- Larger wheel of the spur pair that drives a robot's tool-turn axis.
- It turns at up to 1,710 rpm, and its mate, 107.5 mm away, at 3,030. The mate is cut to suit.
- Datum: middle plane of the wrist, y outward.
- Shaft: 20 mm, ground to 20.012, ending at y = 109.5, with a key 6 mm wide and 4 high. A 25 mm washer and an M6 screw hold the wheel on.
- The wheel pushes on a bearing's inner ring at y = 90; the ring is 32 mm across, and nothing beyond 40 mm may be touched there.
- The fixed bearing housing stands out to y = 91.5.
- Cover: inner face at y = 120. Room round the shaft: 82 mm radius.
- Peak torque 33 N m, both directions, in grease, three shifts.
- 200 a year.

Centre distance and speeds settle the teeth. At module 2.5, 55 and 31 teeth give 2.5 × 86 / 2 = 107.5 mm and a step of 1.774. The tip radius is 71 mm, inside the 82 allowed.

The force is small: 33 / 0.069 = 480 N on a face 20 mm wide. So wear over years of reversing decides the material, not strength. 16MnCr5 is turned, hobbed, broached and case-hardened, and the bore is ground last, because hardening distorts it.

The bore is 0.025 mm under 20, so 0.037 under the shaft, and goes on warm. A loose hub would hammer its key at every reversal.

A hub of 36 mm stands 4 mm proud. It touches only the bearing's inner ring, and lifts the teeth to y = 94, clear of the housing.

On the other side the washer sits in a 27 mm recess, 4 mm deep. The screw head then ends at y = 117.5. On the wheel's face it would reach 121.5 and hit the cover.

CAD program (FreeCAD, mm):

```python
"""Wrist wheel. Its axis is z, which is the brief's y: z = 0 is the middle plane of the wrist."""

import math
import FreeCAD as App
import Part
from FreeCAD import Vector

HUB_GRIP = 0.025
BACKLASH = 0.2

NEAR, FAR = -1, 1
SIDES = (NEAR, FAR)


def turn(section, side=FAR):
    """Revolves a half section of (radius, z) about z, starting on the +X or the -X side."""
    points = [Vector(side * r, 0, z) for r, z in section]
    half = Part.Face(Part.makePolygon(points + points[:1]))
    return half.revolve(Vector(0, 0, 0), Vector(0, 0, 1), 360)


def gap_flank(module, teeth):
    """One flank of a gap between teeth of 20 degrees, as radius and angle from the gap's middle: the root, and three points of the involute."""
    pitch = module * teeth / 2
    base, root, tip = pitch * math.cos(math.radians(20)), pitch - 1.25 * module, pitch + 1.05 * module

    def involute(r):
        a = math.acos(min(base / r, 1))
        return math.tan(a) - a

    def half(r):
        return math.degrees((math.pi * module / 2 + BACKLASH) / (2 * pitch) - involute(pitch) + involute(r))

    low = max(base, root + 0.3 * module)
    return [(r, half(r)) for r in (root, low, 0.6 * low + 0.4 * tip, tip)]


def polar(r, angle):
    a = math.radians(angle)
    return Vector(r * math.cos(a), r * math.sin(a), 0)


def tooth_gaps(module, teeth, start, end):
    """The gaps of a spur gear; a tooth lies on +X."""
    flank = gap_flank(module, teeth)
    gaps = []
    for k in range(teeth):
        angle = (k + 0.5) * 360 / teeth
        gaps.append([[polar(r, angle + side * half) for r, half in flank] for side in SIDES])

    edges = []
    for (near, far), (following, _) in zip(gaps, gaps[1:] + gaps[:1]):
        edges += [
            Part.Arc(near[3], near[2], near[1]).toShape(),
            Part.LineSegment(near[1], near[0]).toShape(),
            Part.LineSegment(near[0], far[0]).toShape(),
            Part.LineSegment(far[0], far[1]).toShape(),
            Part.Arc(far[1], far[2], far[3]).toShape(),
            Part.LineSegment(far[3], following[3]).toShape(),
        ]
    toothed = Part.Face(Part.Wire(edges)).extrude(Vector(0, 0, end - start))
    toothed.translate(Vector(0, 0, start))
    disc = Part.makeCylinder(flank[-1][0] + 1, end - start, Vector(0, 0, start))
    return disc.cut(toothed)


# A parallel key to DIN 6885; it lies on the +X side of its shaft.
KEY_W, KEY_H, KEY_DEPTH = 6, 4, 2.5
SHAFT_D = 20
END_WASHER = (6.4, 25, 1.5)
CROSS_OUT = 90
SPUR_MODULE, SPUR_Y = 2.5, (94, 114)
SPUR_TEETH = 55
SPUR_WASHER_Y = SPUR_Y[1] - 4

edge = 0.5
start, end = SPUR_Y
hub = 36 / 2
tip = SPUR_MODULE * (SPUR_TEETH + 2) / 2
bore = (SHAFT_D - HUB_GRIP) / 2
recess = (END_WASHER[1] + 2) / 2

blank = turn([
    (0, CROSS_OUT),
    (hub - edge, CROSS_OUT),
    (hub, CROSS_OUT + edge),
    (hub, start),
    (tip - edge, start),
    (tip, start + edge),
    (tip, end - edge),
    (tip - edge, end),
    (0, end),
], NEAR)

inside = turn([
    (0, CROSS_OUT),
    (bore + edge, CROSS_OUT),
    (bore, CROSS_OUT + edge),
    (bore, SPUR_WASHER_Y - edge),
    (bore + edge, SPUR_WASHER_Y),
    (recess, SPUR_WASHER_Y),
    (recess, end - edge),
    (recess + edge, end),
    (0, end),
])

# The keyway of the hub
reach = SHAFT_D / 2 - KEY_DEPTH + KEY_H + 0.3
keyway = Part.makeBox(reach, KEY_W, SPUR_WASHER_Y - CROSS_OUT, Vector(0, -KEY_W / 2, CROSS_OUT))

wheel = blank.cut(inside)
wheel = wheel.cut(tooth_gaps(SPUR_MODULE, SPUR_TEETH, start, end))
wheel = wheel.cut(keyway)

result = wheel
Part.show(result)
```
